Design the left foot of a toy dinosaur whose hind legs fold up as a racing car's side pods. Datum in mm: hip axis, x rearward, z up; y outward from the car's middle.

- Pod surface, shared with the thigh: front face at x −40.1 (y 43) to −42.5 (y 14.8); underside near z −26; top near z 4.5.
- The foot's share: all below z −13.5, and the toe box ahead of a seam from x −20 (inside) to −25.2 (outside), up to y 41.4.
- A thigh boss, 4.4 across, comes in to y 32 at (−32.5, −3). An inner leg plate ends at y 18.9, with a peg 2.9 across and 3 long at (−32.5, −20).
- Rear wheel: 38 across, centred at (−2, −24.5).
- Poses: leg turned 90°, standing on the front face; or pitched 10° toe-down, resting on wheel and foot.
- As a car, the floor is at z −43.5; keep 4 clear.
- 70 N pull. 100,000 lefts a year.

Two poses need two soles. Turned by 90°, the leg stands on the pod's own front face. Pitched by 10°, the wheel touches the floor 43.5 mm below the hip, and the pod alone wouldn't reach it. A talon 3 mm thick therefore runs down from the inner edge to about z −37. Pitched, its tip comes level with the wheel's underside to within about a millimetre. As a car it still clears the floor by about 6.5 mm.

The foot needs no screw of its own. The thigh's boss passes through a 4.9 mm hole, the leg's peg enters a 3.1 mm one, and the two neighbours close over it. A pull therefore goes into boss, peg and shells together; that hold remains to be tested.

It is a red ABS shell with 1.6 mm walls, injection moulded and drawn sideways without slides. Its floor steps in under the thigh's plate. A groove 0.5 mm deep crosses the sole, and a shadow line borders the toe box.

The part in FreeCAD (millimetres):

```python
"""Foot left, drawn in its place on the car: z is up from the floor, the hip axis lies at x 104.5, z 43.5, and outward is -y."""

import math
import FreeCAD as App
import Part
from FreeCAD import Vector

WALL = 1.6
DRAFT = 1
RIB_DRAFT = 0.6
GAP = 0.3  # between shells that move
SEAM = 0.15  # between shells that are fixed to each other
FAR = 200  # reach of a cut that runs right through
REAR_AXLE = (102.5, 19)
BOSS_D = 4.4
BODY_HALF = 14.5
LIMB_IN = BODY_HALF + GAP
TRACK = 16.9
PEG_PLAY = 0.2
POD_OUT, POD_EDGE_R = 43, 1
POD_OUTER = [(64.4, 17.4, 2), (109.4, 17.4, 2), (109.4, 50.4, 2.8), (64.4, 47.8, 2.8)]
POD_INNER = [(62, 17, 2), (111.3, 17, 2), (111.3, 50.9, 2.8), (62, 48.1, 2.8)]
ARCH_R, POD_SEAM_Z, KNEE_SEAM = 20, 30, (79.3, 84.5)  # the seam across the top: x outside, x inside
TOE_GROOVE_Z, GROOVE_W, GROOVE_DEPTH = 34.5, 1, 0.5
TALON, TALON_T = [(62.5, 18.5), (62.5, 6, 1.5), (69, 7.8, 4), (80, 18.5)], 3  # under the foot: the upright dinosaur stands on it
LEG_T, LEG_SCREWS, LEG_BOSS, LEG_PEG, LEG_PEG_D = 2, [(72, 40.5), (85.5, 41.5)], 32, (72, 23.5), 2.9


def tan(degrees):
    return math.tan(math.radians(degrees))


def side(out):
    """Sketch plane (x, z) at this distance to the left of the middle."""
    return App.Placement(Vector(0, -out, 0), App.Rotation(Vector(1, 0, 0), 90))


def level(z):
    return App.Placement(Vector(0, 0, z), App.Rotation())


def outline(corners, plane, inset=0):
    """The wire through these counterclockwise corners, or inset from them; a third number rounds a corner."""
    points = [Vector(c[0], c[1], 0) for c in corners]
    bends = []
    for i, corner in enumerate(corners):
        before = (points[i] - points[i - 1]).normalize()
        after = (points[(i + 1) % len(points)] - points[i]).normalize()
        n1 = Vector(-before.y, before.x, 0)
        n2 = Vector(-after.y, after.x, 0)
        tip = points[i] + (n1 + n2) * (inset / (1 + n1.dot(n2)))
        if len(corner) > 2 and corner[2] > inset + 0.2:
            r = corner[2] - inset
            reach = r * math.tan(before.getAngle(after) / 2)
            start = tip - before * reach
            middle = start + n1 * r - (n1 + n2).normalize() * r
            bend = [start, middle, tip + after * reach]
        else:
            bend = [tip]
        bends.append([plane.multVec(p) for p in bend])
    edges = []
    for i, bend in enumerate(bends):
        edges.append(Part.LineSegment(bends[i - 1][-1], bend[0]).toShape())
        if len(bend) == 3:
            edges.append(Part.Arc(*bend).toShape())
    return Part.Wire(edges)


def pillar(out, at, d, length):
    """A round boss or core pin that is d across at this distance out and narrows along its length."""
    h = abs(length)
    direction = Vector(0, -1 if length > 0 else 1, 0)
    return Part.makeCone(d / 2, d / 2 - h * tan(RIB_DRAFT), h, Vector(at[0], -out, at[1]), direction)


def post(out, at, d, length):
    """A round boss or core pin that is d across at its end and widens toward its root."""
    return pillar(out + length, at, d + 2 * abs(length) * tan(RIB_DRAFT), -length)


def bore(at, d, start, end):
    """A plain cylinder along y."""
    return Part.makeCylinder(d / 2, end - start, Vector(at[0], -start, at[1]), Vector(0, -1, 0))


def outer_block(z, out):
    """All that lies above this height and beyond this distance out."""
    return Part.makeBox(FAR, FAR, FAR, Vector(0, -out - FAR, z))


def pod_outline(out, inset=0):
    """The pod's side outline at this distance out, without its wheel arch."""
    share = (POD_OUT - out) / (POD_OUT - LIMB_IN)
    corners = [[a + (b - a) * share for a, b in zip(p, q)] for p, q in zip(POD_OUTER, POD_INNER)]
    return outline(corners, side(out), inset)


def arch(grow=0, start=LIMB_IN - 1):
    """The room of the rear wheel."""
    return pillar(POD_OUT + 1, REAR_AXLE, 2 * (ARCH_R + grow), start - POD_OUT - 1)


def pod(wall=0):
    """The side pod, or the hollow behind a wall of this thickness."""
    if wall:
        solid = Part.makeLoft([pod_outline(LIMB_IN - 1, wall), pod_outline(POD_OUT - wall, wall)], True, True)
        return solid.cut(arch(wall * 0.9, TRACK + LEG_T))
    solid = Part.makeLoft([pod_outline(LIMB_IN), pod_outline(POD_OUT)], True, True)
    rim = [e for e in solid.Edges if e.CenterOfMass.y < -POD_OUT + 0.01]
    return solid.makeFillet(POD_EDGE_R, rim).cut(arch())


def foot_zone(grow=0):
    """The foot's share of the pod: all below the long seam, and the toe box ahead of the seam across the top."""
    plate = POD_OUT - WALL
    toe_box = [(0, -plate), (KNEE_SEAM[0] + grow, -plate), (KNEE_SEAM[1] + grow, -LIMB_IN), (KNEE_SEAM[1] + grow, 0), (0, 0)]
    toe = Part.Face(outline(toe_box, level(0))).extrude(Vector(0, 0, FAR))
    sole = Part.makePolygon([
        Vector(0, 0, 0),
        Vector(0, -50, 0),
        Vector(0, -50, POD_SEAM_Z + grow - 0.1),
        Vector(0, 0, POD_SEAM_Z + grow + 0.5),
        Vector(0, 0, 0),
    ])
    return toe.fuse(Part.Face(sole).extrude(Vector(FAR, 0, 0))).removeSplitter()


def foot_room(wall):
    """The hollow of the foot: its floor steps down under the thigh's plate."""
    return pod(wall).cut(outer_block(POD_SEAM_Z - wall, POD_OUT - WALL - wall))


foot = pod().common(foot_zone(-SEAM))
talon = Part.makeLoft([
    outline(TALON, side(LIMB_IN)),
    outline(TALON, side(LIMB_IN + TALON_T), TALON_T * tan(DRAFT)),
], True, True)
foot = foot.fuse(talon).removeSplitter()
foot = foot.cut(foot_room(WALL))

# the shadow line round the toe box, and the groove across the sole
line = outer_block(POD_SEAM_Z + 0.5, POD_OUT - WALL - GROOVE_DEPTH)
core = Part.Face(pod_outline(POD_OUT, GROOVE_DEPTH - 0.1)).extrude(Vector(0, 5, 0))
foot = foot.cut(line.cut(core))
groove = [(0, -POD_OUT), (POD_OUTER[0][0] + GROOVE_DEPTH, -POD_OUT), (POD_INNER[0][0] + GROOVE_DEPTH, -LIMB_IN), (0, -LIMB_IN)]
foot = foot.cut(Part.Face(outline(groove, level(TOE_GROOVE_Z - GROOVE_W / 2))).extrude(Vector(0, 0, GROOVE_W)))

# a boss of the thigh and a peg of the leg hold it
foot = foot.cut(bore(LEG_SCREWS[0], BOSS_D + 0.5, LEG_BOSS, POD_OUT))
foot = foot.fuse(post(TRACK + LEG_T, LEG_PEG, BOSS_D + 0.8, POD_OUT - WALL / 2 - TRACK - LEG_T)).removeSplitter()
foot = foot.cut(pillar(TRACK + LEG_T, LEG_PEG, LEG_PEG_D + PEG_PLAY, 20))

result = foot.removeSplitter()
Part.show(result)
```
